Four indicator lamps sit on a circuit board well below the lid of a control box. Their light has to appear in one window in the lid.

- Datum: midpoint of the row of lamps, on the board's top face.
- Lamps in a row along x, 8.5 apart, 1.1 tall.
- Lid underside z 19.8. The window through it is 34.2 x 5.2, centred over the row, and its upper edge is the floor of a film recess at z 21.8. The film has an opening of 34 x 5 over the window, and must lie flat.
- The piece is laid into the upturned lid before the board goes on, and must not come out through the window.
- Nothing may press on the lamps, even when a hand puts 100 N on the lid for a moment. The board is free of parts for 5 mm beyond each end lamp.
- Unlit lamps should not draw the eye.
- 0 to 40 °C, wiped with a damp cloth; 5,000 pieces a year.

One polycarbonate moulding carries all four lights: clear enough to guide them, smoked so that unlit lamps hardly show. The mould is polished and parts under the rim. The gate is at one end, where the lid hides its scar.

The part in the window is 34 x 5 at the rim, with 0.1 of clearance a side, and its draft brings the face to 33.9 x 4.9. It stops level with the film recess's floor, so the film lies flat. A rim 1.2 wide and 1.2 thick bears under the lid and keeps the piece from coming out.

Four round legs, 2.4 at the top and drafted 0.5°, run down over the lamps and end at z 1.8, which is 0.7 above them. Two flat stands at x ±17 reach the board itself and hold that gap at the ends. If the whole 100 N reached them, their tips would see about 7.5 MPa.

Those two alone would not hold the gap in the middle. Between them the piece would be a beam 34 long (I about 16 mm⁴, E 2,300 MPa), and a thumb's 100 N on the middle of the window would bend it about 2 mm at the inner legs; they would touch their lamps from about 35 N. So a third stand, 2.5 thick and 6 wide, reaches the board at x 0. It is thicker than the others because a push on the middle comes down on it almost alone, with about 8 MPa at its tip. Each span is now 17, where 100 N bends the piece by 100 x 17³ / (48 x 2,300 x 16), or 0.28. The sag stays under 0.3, and the legs keep at least 0.4 above their lamps.

The third stand asks something of two neighbours. The board's designer is asked to keep the board free of parts midway between the inner lamps, over 3.5 x 7 on top and 6 across below. The designer of the box's base is asked for a pad 5 across under that spot, so that the push doesn't bend the board.

Rim and stands fill the space between lid and board with no nominal play, so the first mouldings must be measured.

The part in FreeCAD (millimetres):

```python
"""Light guide. Its rim lies under the lid, at z = 0, which is 19.8 above the board's top. Three stands rest on the board, and keep each leg just above its lamp, even when a hand presses on the window.

HEIGHT, BOARD_TOP and the heights named _Z count from the foot of the case, 8 below the board's top.
"""

import math

import FreeCAD as App
import Part
from FreeCAD import Vector

HEIGHT = 28.5
CORNER_R = 1
WALL = 2.2
CORE_DRAFT = 1
PIN_DRAFT = 0.5
PANEL_H = 1.5
TOP_Z = HEIGHT + PANEL_H
BOARD_TOP = 8
LENS_W = 34
LENS_D = 5
LENS_RIM, LENS_RIM_T, STAND_W, STAND_T = 1.2, 1.2, 6, 1.5
MID_STAND_T = 2.5  # a push on the middle of the window comes down on this stand almost alone
LAMPS, LAMP_PITCH, LEG_D, LEG_Z = 4, 8.5, 2.4, 9.8
FILM, FILM_R = 0.2, 0.5  # the thickness, with the adhesive
OVERLAY_Z = TOP_Z - FILM
LENS_Z = TOP_Z - WALL


def rectangle(width, depth, radius, z):
    """A wire around the z axis, with rounded corners if radius is not 0."""
    x, y = width / 2 - radius, depth / 2 - radius
    corners = [Vector(x, y, z), Vector(-x, y, z), Vector(-x, -y, z), Vector(x, -y, z)]
    if radius == 0:
        return Part.makePolygon(corners + corners[:1])
    arcs = [Part.makeCircle(radius, corner, Vector(0, 0, 1), 90 * i, 90 * (i + 1))
            for i, corner in enumerate(corners)]
    edges = []
    for arc, following in zip(arcs, arcs[1:] + arcs[:1]):
        edges += [arc, Part.makeLine(arc.Vertexes[-1].Point, following.Vertexes[0].Point)]
    return Part.Wire(edges)


def drafted(width, depth, radius, z, amount, angle):
    """Extrudes a rectangle from z by amount, up or down, with draft: it narrows by angle a side."""
    inset = abs(amount) * math.tan(math.radians(angle))
    start = rectangle(width, depth, radius, z)
    end = rectangle(width - 2 * inset, depth - 2 * inset, max(radius - inset, 0), z + amount)
    return Part.makeLoft([start, end], True, True)


lens = drafted(LENS_W, LENS_D, FILM_R, 0, OVERLAY_Z - LENS_Z, CORE_DRAFT)
underside = -LENS_RIM_T
rim = drafted(LENS_W + 2 * LENS_RIM, LENS_D + 2 * LENS_RIM, CORNER_R, underside, LENS_RIM_T, CORE_DRAFT)

leg_h = LENS_Z - LENS_RIM_T - LEG_Z
leg_end_r = LEG_D / 2 - leg_h * math.tan(math.radians(PIN_DRAFT))
legs = [
    Part.makeCone(LEG_D / 2, leg_end_r, leg_h,
                  Vector((i - (LAMPS - 1) / 2) * LAMP_PITCH, 0, underside), Vector(0, 0, -1))
    for i in range(LAMPS)
]

stand = drafted(STAND_T, STAND_W, 0, underside, BOARD_TOP + LENS_RIM_T - LENS_Z, PIN_DRAFT)
stands = [stand.translated(Vector(x, 0, 0)) for x in (-LENS_W / 2, LENS_W / 2)]
stands.append(drafted(MID_STAND_T, STAND_W, 0, underside, BOARD_TOP + LENS_RIM_T - LENS_Z, PIN_DRAFT))

result = rim.multiFuse([lens] + legs + stands).removeSplitter()
Part.show(result)
```
